A toy garment is wanted for a little clothes rack that pupils build: a blue shirt that hangs from the rack's arm, sways when the arm swings a quarter turn in about 1.4 seconds, and doesn't fall off. It hangs in an eye at the arm's edge, where the metal rim between the 4.2 mm hole and the outside is 1.9 mm wide and 1.9 mm thick. The highest part under its path lies 38.9 mm below the rim's top face. It may weigh 2 g at most. Children take it off and put it back every lesson, and 5,000 a year must cost next to nothing.

Cheap, light and flat points to 0.5 mm card, cut with its hook in one stroke of a rule die. Even a full rectangle of its outline would weigh 27 × 41 × 0.5 mm³ × 0.8 g/cm³ = 0.4 g.

The hook decides whether it stays on. Its bore is 4.8 mm, and the rim measures 2.7 mm across its corners, so the shirt swings freely. The hook runs round 275 degrees and leaves a throat of 2.1 mm between its tip and the shirt's neck. The 1.9 mm rim passes that only when the card is tipped back, which a child does by hand and a swing doesn't. The band is 1.8 mm wide.

The shirt is 27 mm across the sleeves. Its curved hem ends 36.5 mm below the hook's centre, which hangs 2.2 mm below the rim's top face. That makes 38.7 mm, so it only just clears the parts beneath. It is symmetrical about the hook, so it hangs straight.

CAD program (CadQuery, mm):

```python
"""Blue shirt. The origin is the hook's centre, which hangs 2.2 below the rim's top face; +y is up."""

import math

import cadquery as cq

CARD = 0.5
HOOK_IN, HOOK_OUT = 2.4, 4.2
HOOK_FROM, HOOK_TO = -90, 185  # the throat, 2.1, passes the arm's rim only when the card is tipped back
SHIRTS = {  # half outline from neck to hem, depth of the hem's curve, radius of its corners, from the hook to the middle
    "yellow": ([(0, -3), (6, -3), (16.5, -15), (13, -20.5), (10.5, -18.5), (11.5, -36)], 2, 3, 4),
    "blue": ([(0, -3), (2, -3), (3.5, -6), (11, -9.5), (13.5, -17), (10.5, -22), (7, -19), (7.5, -34)], 2.5, 1, 0),
}
colour = "blue"


def polar(radius, angle):
    a = math.radians(angle)
    return radius * math.cos(a), radius * math.sin(a)


half, hem, corner, middle = SHIRTS[colour]
x, y = half[-1]
band = (HOOK_IN + HOOK_OUT) / 2
end_radius = (HOOK_OUT - HOOK_IN) / 2

shirt = (
    cq.Workplane("XY")
    .polyline([(middle - u, v) for u, v in half[:0:-1]] + [(middle + u, v) for u, v in half[1:]])
    .threePointArc((middle, y - hem), (middle - x, y))
    .close()
    .extrude(CARD)
    .edges("|Z")
    .edges("<Y")
    .fillet(corner)
)

# the hook is a band with round ends
hook_mid = (HOOK_FROM + HOOK_TO) / 2
from_x, from_y = polar(band, HOOK_FROM)
to_x, to_y = polar(band, HOOK_TO)
back_x, back_y = polar(end_radius, HOOK_FROM - 90)
ahead_x, ahead_y = polar(end_radius, HOOK_TO + 90)
hook = (
    cq.Workplane("XY")
    .moveTo(*polar(HOOK_OUT, HOOK_FROM))
    .threePointArc(polar(HOOK_OUT, hook_mid), polar(HOOK_OUT, HOOK_TO))
    .threePointArc((to_x + ahead_x, to_y + ahead_y), polar(HOOK_IN, HOOK_TO))
    .threePointArc(polar(HOOK_IN, hook_mid), polar(HOOK_IN, HOOK_FROM))
    .threePointArc((from_x + back_x, from_y + back_y), polar(HOOK_OUT, HOOK_FROM))
    .close()
    .extrude(CARD)
)

result = shirt.union(hook)
```
